- Turns a potentiometer or selector on a mixer, and shows its setting.
- Datum: the control face. The shaft ends 10.6 mm in front of it.
- Shaft: 6 mm, with a flat that leaves 4.5 mm and runs 12 mm back from the end. The flat faces away from the pointer.
- The face has an 8 mm hole round the shaft, to be hidden.
- Neighbouring shafts are 30 mm away at the closest; fingers need 12 mm between knobs. Some knobs have dots on the face, 11 mm from the axis.
- A separate coloured disc closes the top: 12 mm across, 1.5 thick, with a sprung spigot 8 mm across and 4 long. A notch 1 mm wide and 1.9 deep in its rim is for the pointer.
- Top of the disc at most 25 mm above the face.
- Turns up to 300° between the control's own stops; no wobble; pulls off for service.
- 72,000 a year.

At 72,000 a year an injection mould pays, and ABS is springy enough to grip without a screw. The 16 mm skirt hides the hole and leaves 14 mm to the next knob. Above it a 13 mm barrel tapers to 12.2 mm at 16.5 mm height, with twelve 0.5 mm flutes for the fingers.

A round bore with clearance would wobble. Here a tongue 4.4 mm wide carries a pad that stands 0.15 mm into the flat, and so presses the shaft against two lands opposite. Above the tongue the bore closes to a D, which takes the torque. The seat is 9.6 mm deep, so the skirt runs 1 mm clear of the face.

The back of the pad would be an undercut. A window through the 2 mm floor lets a mould pin form it, and the disc hides the window. The disc's 8 mm spigot springs into a 7.9 mm seat. A 0.9 mm key shows through its notch as the pointer.

The model, in CadQuery:

```python
"""Knob. z = 0 is the underside of the skirt, 1 mm in front of the control face, and z points away from the face; KNOB_Y, PLATE_Y and PLATE_BACK are depths behind the face."""

from math import radians, sqrt, tan
import cadquery as cq

SHEET = 1.2
SPACER_L = 7
PLATE_Y = SHEET + SPACER_L
PLATE_BACK = PLATE_Y + SHEET  # the controls seat here
SEAT_DRAFT = 0.5
SEAT_PLAY, LEAD_IN, LEAD_L = 0.05, 0.6, 0.8  # the shaft's seat is free but for two lands and the pad on a springy tongue, which stands into the flat
CRUSH_H, CRUSH_RAMP = 0.3, 25  # height and nose angle of the pad
KNOB_Y, KNOB_H, SKIRT_D, SKIRT_H, BARREL_D, KNOB_TOP_D = -1, 16.5, 16, 2, 13, 12.2
FLUTES, FLUTE_R, FLUTE_DEPTH = 12, 1.5, 0.5
KNOB_MOUTH_D, KNOB_FLOOR, VEE_ANGLE = 9.4, 2, 55
TONGUE_W, TONGUE_R, TONGUE_Z, TONGUE_PINCH = 4.4, 3.6, (1.8, 7), 0.15  # the knob's spring, from tip to root
PAD_W, PAD_Z, PAD_WINDOW, SHUT_DRAFT = 1.2, 3.9, 1.4, 3  # its pad ends at PAD_Z, under a window; draft where steel shuts on steel
CAP_D = 12
CAP_T = 1.5
INDEX_W = 1
INDEX_L = 1.9
SPIGOT_D = 8
SPIGOT_SEAT, SPIGOT_FREE = 7.9, 2.2  # only the tip of the disc's sprung spigot bears, below the seat's wider mouth
SHAFT_D = 6
SHAFT_FLAT = 4.5
SHAFT_L = 20
KNOB_SEAT = KNOB_Y - (PLATE_BACK - SHAFT_L)


def d_section(r, y, z):
    """Circle with a flat at -y, drawn at height z"""
    x = sqrt(r**2 - y**2)
    return (
        cq.Workplane("XY", origin=(0, 0, z))
        .moveTo(-x, -y)
        .lineTo(x, -y)
        .threePointArc((0, r), (-x, -y))
        .close()
    )


def seat_rib(face, mouth, end, pinch, width):
    """Pad on the tongue; it presses on the shaft's flat at y = -face, and runs along the pull from its nose to the window"""
    foot, nose = pinch - face - CRUSH_H, mouth + LEAD_L
    crest = pinch - face
    return (
        cq.Workplane("YZ")
        .polyline([(foot, nose), (crest, nose + CRUSH_H / tan(radians(CRUSH_RAMP))), (crest, end), (foot, end)])
        .close()
        .extrude(width / 2, both=True)
    )


def shaft_seat():
    """Room for the 6 mm D-shaft: a tongue on the flat presses it into a vee; the closed D above the tongue takes the torque"""
    flat, (tip, root) = SHAFT_FLAT - SHAFT_D / 2, TONGUE_Z
    r, y, draft = SHAFT_D / 2 + SEAT_PLAY, flat + SEAT_PLAY, KNOB_SEAT * tan(radians(SEAT_DRAFT))
    room = d_section(r + draft, y + draft, 0).extrude(KNOB_SEAT, taper=SEAT_DRAFT)

    # the vee's two lands
    for angle in (90 - VEE_ANGLE, 90 + VEE_ANGLE):
        land = (
            cq.Workplane("XY")
            .box(1, 1, KNOB_SEAT, centered=(False, True, False))
            .translate((SHAFT_D / 2, 0, 0))
            .rotate((0, 0, 0), (0, 0, 1), angle)
        )
        room = room.cut(land)
    room = room.union(cq.Solid.makeCone(KNOB_MOUTH_D / 2 + 0.1, KNOB_MOUTH_D / 2, tip))

    # lead-in
    room = room.union(d_section(r + LEAD_IN, y + LEAD_IN, tip).extrude(LEAD_L, taper=45))

    # slit round the tongue
    mouth_r, top, side = KNOB_MOUTH_D / 2, -(flat - 0.5), TONGUE_W / 2
    mouth_x = sqrt(mouth_r**2 - top**2)
    corner = -sqrt(TONGUE_R**2 - side**2)
    slit = (
        cq.Workplane("XY", origin=(0, 0, tip))
        .moveTo(-mouth_x, top)
        .threePointArc((0, -mouth_r), (mouth_x, top))
        .lineTo(side, top)
        .lineTo(side, corner)
        .threePointArc((0, -TONGUE_R), (-side, corner))
        .lineTo(-side, top)
        .close()
        .extrude(root - tip, taper=SEAT_DRAFT)
    )
    room = room.union(slit)

    # cored on behind the D
    core = (
        cq.Workplane("XY", origin=(0, 0, root))
        .circle(KNOB_MOUTH_D / 2 - 0.1)
        .circle(TONGUE_R + 0.1)
        .extrude(KNOB_SEAT - root)
        .intersect(
            cq.Workplane("XY", origin=(0, -KNOB_MOUTH_D, root))
            .box(TONGUE_W - 1, KNOB_MOUTH_D, KNOB_SEAT - root, centered=(True, False, False))
        )
    )
    room = room.union(core)
    return room.cut(seat_rib(flat, tip, PAD_Z, TONGUE_PINCH, PAD_W))


def pad_window():
    """Window from the back of the tongue's pad up through the knob's floor, under the cap; it leaves the pad no undercut"""
    height = KNOB_SEAT + KNOB_FLOOR - PAD_Z
    top = PAD_WINDOW + 2 * height * tan(radians(SHUT_DRAFT))
    y = SHAFT_D / 2 - SHAFT_FLAT + TONGUE_PINCH - CRUSH_H + PAD_WINDOW / 2
    return (
        cq.Workplane("XY", origin=(0, y, PAD_Z))
        .rect(PAD_WINDOW, PAD_WINDOW)
        .workplane(offset=height)
        .rect(top, top)
        .loft(ruled=True)
    )


knob = (
    cq.Workplane("XZ")
    .polyline([(0, 0), (SKIRT_D / 2, 0), (SKIRT_D / 2 - 0.1, SKIRT_H), (BARREL_D / 2, SKIRT_H), (KNOB_TOP_D / 2, KNOB_H), (0, KNOB_H)])
    .close()
    .revolve(360, (0, 0), (0, 1))
    .edges("%CIRCLE")
    .edges(cq.selectors.RadiusNthSelector(-2))  # top of the skirt
    .fillet(0.8)
)

flute = (
    cq.Workplane("XY", origin=(BARREL_D / 2 + FLUTE_R - FLUTE_DEPTH, 0, SKIRT_H))
    .circle(FLUTE_R)
    .workplane(offset=KNOB_H - SKIRT_H)
    .center((KNOB_TOP_D - BARREL_D) / 2, 0)
    .circle(FLUTE_R)
    .loft(ruled=True)
)
for i in range(FLUTES):
    knob = knob.cut(flute.rotate((0, 0, 0), (0, 0, 1), (i + 0.5) * 360 / FLUTES))

knob = knob.cut(shaft_seat()).cut(pad_window())

# seat for the cap
knob = knob.cut(
    cq.Workplane("XY", origin=(0, 0, KNOB_H))
    .circle(SPIGOT_SEAT / 2)
    .extrude(-(KNOB_H - KNOB_SEAT - KNOB_FLOOR))
)
knob = knob.cut(
    cq.Solid.makeCone(
        SPIGOT_D / 2 + SEAT_PLAY,
        SPIGOT_D / 2 + 2 * SEAT_PLAY,
        SPIGOT_FREE,
        pnt=cq.Vector(0, 0, KNOB_H - SPIGOT_FREE),
    )
)

# index key, which shows through the cap
knob = knob.union(
    cq.Workplane("XY", origin=(0, CAP_D / 2 - INDEX_L / 2, KNOB_H))
    .box(INDEX_W - 0.1, INDEX_L - 0.2, CAP_T - 0.1, centered=(True, True, False))
)

result = knob
```
